Where a robot arm's joint turns, a gap must stay closed to dust and splashed water (IP54), yet open easily at the depot to reach the screws behind it. Measured from the face of the turning flange, which is 148 mm across and flat out to 147, the fixed housing begins at 7 mm with a seat of 145 mm diameter; its first millimetre is a ridge of 146.6 mm, and it ends at 10 mm against a shoulder of 150 mm diameter, while screw heads on the flange sweep out to 142 mm. The flange turns up to 270 degrees either way at 120 degrees a second, with grease on its face, and 2,000 of these closures are needed a year.

The closure has to grip one side and slide on the other, and come off without tools. A ring of NBR does this: it stretches, and it bears grease.

Its bead is moulded to a bore of 143.4 mm, so it sits on the 145 mm seat with 1.1 % of stretch. A 0.8 mm step in the bore hooks behind the ridge and keeps the band from creeping toward the flange.

At the other end a thin lip leans inward at 45 degrees. It is moulded 0.6 mm too long for the gap, so it presses lightly on the greased face. The body stops 0.7 mm short of the flange, and only the lip rubs.

The outside is moulded at 148.4 mm all along. The seat stretches the bead by 1.6 mm on the diameter, which brings the outside to 150 mm, flush with the shoulder. Moulded at 150 mm there, the band would stand nearly 0.8 mm proud, an edge to catch on. Compression moulding suits the closed ring, which is stretched off its core past the step.

The part in CadQuery (millimetres):

```python
"""Large joint band. The flange's face, from which the brief measures, lies at z = -90; z rises toward the housing."""

import cadquery as cq

RIDGE_H, RIDGE_L = 0.8, 1  # a joint band's bead snaps in behind this ridge on the housing
BAND_STRETCH, LIP_SQUEEZE = 0.8, 0.6  # the band is drawn as moulded: so far into its seat, and its greased lip so far into the flange
BAND_GAP, BAND_LIP = 0.7, (0.65, 1.1)  # over the flange; size of the lip's tip, and how far the lip leans inward at 45 degrees

barrel_r, mouth = 75, -80  # (radius, z) at the mouth
face = -100  # z of the output face
flange_t = 10
lip = 3  # seat of the rubber band
bearing_r = 71
band_r = bearing_r + 1.5


def joint_band_bore():
    """From the top: the bead, the step for the housing's ridge, and the relief over the lip down to its tip."""
    bead, ridge, flange = band_r - BAND_STRETCH, mouth - lip + RIDGE_L, face + flange_t
    wall, tip, z, (size, lean) = bead + RIDGE_H, band_r - 0.4, flange - LIP_SQUEEZE, BAND_LIP
    return [(bead, mouth), (bead, ridge), (wall, ridge), (wall, flange + 3), (tip + lean, z + size + lean), (tip, z + size), (tip, z)]


def make_joint_band():
    bore, rise = joint_band_bore(), LIP_SQUEEZE + BAND_GAP
    r, z = bore[-1][0] + BAND_LIP[0], bore[-1][1]
    outside = barrel_r - BAND_STRETCH  # the seat stretches it flush with the housing's shoulder
    chamfer = 0.3
    return (
        cq.Workplane("XZ")
        .polyline([
            *bore, (r, z), (r + rise, z + rise), (outside, z + rise),
            (outside, mouth - chamfer), (outside - chamfer, mouth),
        ])
        .close()
        .revolve(360, (0, 0, 0), (0, 1, 0))
    )


result = make_joint_band()
```
